The lower half of a hand-sized push-along toy rover; it carries axles, gearbox, seat and bumper. 100,000 a year. Datum: floor, midway between axles; y rearward, z up; mm.

- Axles: 3 mm steel at y ±40, z 20.5; 30 N per front wheel, 16 outside the wall.
- Belly at least 8 above the floor.
- Body: hollow 48.2 × 134.8 at z 43, where two ribs bear 50 N each (x ±23, y −8.5). Boss ends, 4.6 across, for 2.3 mm screws from below: (±15, −66.2, 41.5), (±11, 59, 51).
- Gearbox: 25.4 wide, underside z 10.8; bosses 8.8 across at y 40, z 20.5 and 6.6 at y 6.6, z 23; 41 over the axle bosses.
- Seat: 3 mm pins at (±9, −30), underside z 26.5; footwell underside z 21.8.
- Bumper: stem 12 wide, from z 20 up; ears 17 wide, 1.6 to 1.8 thick, y −68.4 to −66.7, up to z 27.2. It takes 75 N head-on at z 35 and leans on the body's nose, where two ribs (x ±4, from z 30.5 up) reach back through the stem's slot to y −66.7 and need a stop.
- Panel fingers cross the side walls at y 33, above z 39.

The brief asks for many seats in fixed places and a stiff frame, at a volume that pays for a mould. I choose ABS, moulded as an open tub with 1.5 mm walls. At 47.6 × 134.1 mm it clears the body by about 0.3 mm all round, and its underside stands 9.3 mm up.

The axles run in closed 3.25 mm holes made by side pins, because an open slot would let an axle drop out when the toy is lifted. Pads lengthen the rear bearings to 2.8 mm; two cross ribs tie the walls beside the front ones.

The gearbox stands on the floor, and its bosses drop into slots that open upward. Hollow towers take the screws from below, and a shallow register on each centres the body's boss. Behind the front wall a bulkhead that reaches z 38 closes the pocket for the bumper's ears, with two ribs to brace it. Above the ears it stands 0.2 mm behind the ribs of the body's nose, and stops them in a head-on blow. Notches in the rim let the panel fingers through.

The part in FreeCAD (millimetres):

```python
"""Chassis."""

import FreeCAD as App
import Part
from FreeCAD import Vector
from math import asin, cos, radians, sin, sqrt, tan

WALL = 1.5
DRAFT, RIB_DRAFT, SLOT_DRAFT = 0.7, 0.6, 3
PLAY = 0.2
LEAD = 0.4  # chamfer that leads a part into its seat
SIDES = (1, -1)
WHEELBASE = 80
WHEEL_D = 41
AXLE_Y = WHEELBASE / 2
AXLE_Z = WHEEL_D / 2
AXLE_BORE = 3.25
LIP_Z = 30.5
BOSS_D = 4.6
CLEAR_D = 2.6
BODY_SCREWS = [(s * x, y, z) for x, y, z in ((15, -66.2, 41.5), (11, 59, 51)) for s in SIDES]  # boss ends
PANEL_Y = 33
TUB_W, TUB_Y0, TUB_Y1, TUB_Z, RIM_Z = 47.6, -70.2, 63.9, 9.3, 43
TUB_RAKE, BOW = 8, [(12.5, TUB_Y0), (TUB_W / 2, -58.5)]
TOWER_D, TOWER_BORE = 7.4, 4.8
BEARING_PAD, CRADLE = (1.3, 6.4), (1.4, 13)
SEAT_PINS, SEAT_PIN_D = [(s * 9, -30) for s in SIDES], 3
PAN_Z = 28
FOOTWELL_Z = 23.3
FIREWALL_Y = -64.2
STEM_W = 12
STEM_Z = 20
EAR_Y0 = -68.2
EAR_Y1 = -66.8
BULKHEAD_Z = 38
BULKHEAD_RIB_X = 5
BULKHEAD_RIB_Y = -54
MODULE = 0.5
PINION = 12
WHEELS = (30, 32, 36)
SHAFTS = [sum(MODULE * (PINION + z) / 2 for z in WHEELS[:k]) for k in (1, 2, 3)]
CASE_R0 = 9.7
CASE_R1 = 12.2
CASE_HALF = 12.7
AXLE_BOSS, SHAFT_BOSS = [(8.8, 15.9), (5.8, 20.5)], [(6.6, 14.4), (4.6, 18.4)]  # steps: diameter, end
CASE_RISE = asin((CASE_R1 - CASE_R0) / SHAFTS[-1])


def slope(angle):
    return tan(radians(angle))


def outline(points):
    return Part.Face(Part.makePolygon([*points, points[0]]))


def rectangle(x0, x1, y0, y1, z, radius=0):
    """A level wire, with rounded corners if radius is given."""
    if not radius:
        return Part.makePolygon([Vector(x, y, z) for x, y in ((x0, y0), (x1, y0), (x1, y1), (x0, y1), (x0, y0))])
    r, k = radius, radius * (1 - sqrt(0.5))
    corners = [  # start, middle and end of each arc
        [(x1 - r, y0), (x1 - k, y0 + k), (x1, y0 + r)],
        [(x1, y1 - r), (x1 - k, y1 - k), (x1 - r, y1)],
        [(x0 + r, y1), (x0 + k, y1 - k), (x0, y1 - r)],
        [(x0, y0 + r), (x0 + k, y0 + k), (x0 + r, y0)],
    ]
    corners = [[Vector(x, y, z) for x, y in corner] for corner in corners]
    edges = []
    for i, corner in enumerate(corners):
        edges.append(Part.LineSegment(corners[i - 1][2], corner[0]).toShape())
        edges.append(Part.Arc(*corner).toShape())
    return Part.Wire(edges)


def prism(x0, x1, y0, y1, z, length, draft, radius=0):
    """Runs up from z, or down if length is negative; draft narrows it on the way."""
    d = abs(length) * slope(draft)
    end = rectangle(x0 + d, x1 - d, y0 + d, y1 - d, z + length, radius - d if radius else 0)
    return Part.makeLoft([rectangle(x0, x1, y0, y1, z, radius), end], True, True)


def rib(size, at, top):
    """A drafted rib on the floor, centred on a point."""
    (w, d), (x, y) = size, at
    return prism(x - w / 2, x + w / 2, y - d / 2, y + d / 2, TUB_Z, top - TUB_Z, RIB_DRAFT)


def post(x, y, foot, top, diameter):
    """An upright, drafted round: diameter holds at its top, and it widens toward its foot."""
    return Part.makeCone(diameter / 2 + (top - foot) * slope(RIB_DRAFT), diameter / 2, top - foot, Vector(x, y, foot))


def led_bore(mouth, normal, diameter, depth, lead=LEAD):
    """A bore that runs against the normal, with a cone at its mouth."""
    r = diameter / 2
    bore = Part.makeCylinder(r, depth - lead, mouth - normal * depth, normal)
    cone = Part.makeCone(r, r + lead, lead, mouth - normal * lead, normal)
    return bore.multiFuse([cone, Part.makeCylinder(r + lead, 0.3, mouth, normal)])


FLYWHEEL_AT = Vector(0, AXLE_Y - SHAFTS[-1] * cos(CASE_RISE), AXLE_Z + SHAFTS[-1] * sin(CASE_RISE))


def tub(inset):
    """Raked at both ends, and pointed like a bow below the nose."""
    floor = TUB_Z + inset
    body = prism(inset - TUB_W / 2, TUB_W / 2 - inset, TUB_Y0 + inset, TUB_Y1 - inset, RIM_Z, floor - RIM_Z, DRAFT, 4 - inset)
    y0, y1, keel = TUB_Y0 + TUB_RAKE + inset * sqrt(2), TUB_Y1 - TUB_RAKE - inset * sqrt(2), TUB_Z - 5
    side = [(y0 + 5, keel), (y1 - 5, keel), (y1 + 40, keel + 45), (y0 - 40, keel + 45)]
    body = body.common(outline([Vector(-100, y, z) for y, z in side]).extrude(Vector(200, 0, 0)))
    # the two long edges of the floor
    body = body.makeFillet(3 - inset, [e for e in body.Edges if abs(e.CenterOfMass.z - floor) < 0.01 and e.Length > 100])
    (x0, y0), (x1, y1) = [(x, y + inset * sqrt(2)) for x, y in BOW]
    a, b, z = Vector(x0 - 6, y0 - 6, TUB_Z - 1), Vector(x1 + 6, y1 + 6, TUB_Z - 1), TUB_Z - 1
    height = LIP_Z + 2 + inset - TUB_Z
    # the cheek leans outward by its draft of 1 degree
    lean = Vector(b.y - a.y, a.x - b.x, 0).normalize() * (height * slope(1))
    cheek = outline([a, Vector(b.x, a.y, z), b]).extrude(lean + Vector(0, 0, height))
    return body.cut([cheek, cheek.mirror(Vector(0, 0, 0), Vector(1, 0, 0))])


def tower_bores():
    """The wells of the four screws, from below."""
    bores = []
    for x, y, z in BODY_SCREWS:
        bores.append(post(x, y, TUB_Z - 1, z - WALL, TOWER_BORE))
        bores.append(Part.makeCylinder(CLEAR_D / 2, WALL, Vector(x, y, z - WALL)))
    return bores


def slot_from_above(y, z, width, top, length):
    """A slot along x with a round foot, which flares toward its top."""
    r, flare, x = width / 2, (top - z) * slope(SLOT_DRAFT), -length / 2
    left, right = Vector(x, y - r, z), Vector(x, y + r, z)
    foot = Part.Arc(left, Vector(x, y, z - r), right).toShape()
    sides = Part.makePolygon([right, Vector(x, y + r + flare, top), Vector(x, y - r - flare, top), left])
    return Part.Face(Part.Wire([foot, *sides.Edges])).extrude(Vector(length, 0, 0))


def wall_slots():
    """Through both side walls, for the panels' fingers."""
    return slot_from_above(PANEL_Y, RIM_Z - 2, 4, RIM_Z, 200)


def axle_bearings():
    """Closed holes in the side walls, which carry the rover on both axles."""
    x = TUB_W / 2 - (RIM_Z - AXLE_Z) * slope(DRAFT)
    return [led_bore(Vector(s * x, y, AXLE_Z), Vector(s, 0, 0), AXLE_BORE, WALL + BEARING_PAD[0] + 0.3) for y in (-AXLE_Y, AXLE_Y) for s in SIDES]


def stem_slot():
    """Through the front wall, for the bull bar."""
    foot = STEM_W / 2 + 0.1
    top = foot + (RIM_Z - STEM_Z) * slope(SLOT_DRAFT)
    corners = [(-foot, STEM_Z), (foot, STEM_Z), (top, RIM_Z), (-top, RIM_Z)]
    return outline([Vector(x, EAR_Y0, z) for x, z in corners]).extrude(Vector(0, -5, 0))


def make_chassis():
    floor = TUB_Z + WALL
    inside = []
    for x, y, z in BODY_SCREWS:
        inside.append(post(x, y, TUB_Z, z + 1, TOWER_D))
    for x, y in SEAT_PINS:
        r, height = (SEAT_PIN_D + 2.8) / 2, PAN_Z - WALL - TUB_Z
        inside.append(Part.makeCone(r, r - height * slope(RIB_DRAFT), height, Vector(x, y, TUB_Z)))
    # bulkhead behind the bull bar, from tower to tower, and ribs that brace it under the footwell
    inside.append(prism(-13, 13, EAR_Y1, FIREWALL_Y - 0.75, TUB_Z, BULKHEAD_Z - TUB_Z, RIB_DRAFT))
    for s in SIDES:
        inside.append(prism(s * BULKHEAD_RIB_X - 0.65, s * BULKHEAD_RIB_X + 0.65, EAR_Y1 + 1, BULKHEAD_RIB_Y,
                            TUB_Z, FOOTWELL_Z - WALL - 0.3 - TUB_Z, RIB_DRAFT))
    for s in SIDES:  # ribs that tie the walls before and behind the front axle
        inside.append(rib((TUB_W, WALL), (0, s * 3.2 - AXLE_Y), AXLE_Z + 2.5))
    for s in SIDES:  # cradle of the gearbox, and ribs that tie it to the walls
        for y, z in ((AXLE_Y, AXLE_Z), (FLYWHEEL_AT.y, FLYWHEEL_AT.z)):
            inside.append(rib(CRADLE, (s * (CASE_HALF + PLAY + CRADLE[0] / 2), y), z + 1))
            inside.append(rib((16, 1.4), (s * (CASE_HALF + 8.6), y + 5.7), AXLE_Z - 2))
        # pad that lengthens the rear bearing, and backs the gearbox while the axle is pressed in
        x = AXLE_BOSS[1][1] + PLAY - (AXLE_Z - TUB_Z) * slope(RIB_DRAFT)
        inside.append(rib((6, BEARING_PAD[1]), (s * (x + 3), AXLE_Y), AXLE_Z + BEARING_PAD[1] / 2))
    bounds = tub(WALL / 2).fuse(Part.makeBox(TUB_W, TUB_Y1, 10, Vector(-TUB_W / 2, 0, RIM_Z)))
    inside = inside[0].multiFuse(inside[1:]).removeSplitter().common(bounds)

    chassis = tub(0).cut(tub(WALL)).fuse(inside).removeSplitter()
    cuts = []
    for x, y, z in BODY_SCREWS:
        r = (BOSS_D + 0.6) / 2
        cuts.append(Part.makeCone(r - 2 * slope(5), r, 2, Vector(x, y, z)))  # register of the body's boss
    cuts += tower_bores()
    for x, y in SEAT_PINS:
        r, depth = (SEAT_PIN_D + PLAY) / 2, PAN_Z - WALL - floor
        cuts.append(Part.makeCone(r - depth * slope(RIB_DRAFT), r, depth, Vector(x, y, floor)))
    cuts += [wall_slots(), stem_slot()]
    cuts += axle_bearings()
    for at, boss in (((AXLE_Y, AXLE_Z), AXLE_BOSS), ((FLYWHEEL_AT.y, FLYWHEEL_AT.z), SHAFT_BOSS)):
        cuts.append(slot_from_above(*at, boss[0][0] + 0.6, RIM_Z, 2 * (CASE_HALF + PLAY + CRADLE[0]) + 0.2))
    for tool in cuts:
        chassis = chassis.cut(tool)
    return chassis.removeSplitter()


result = make_chassis()
Part.show(result)
```
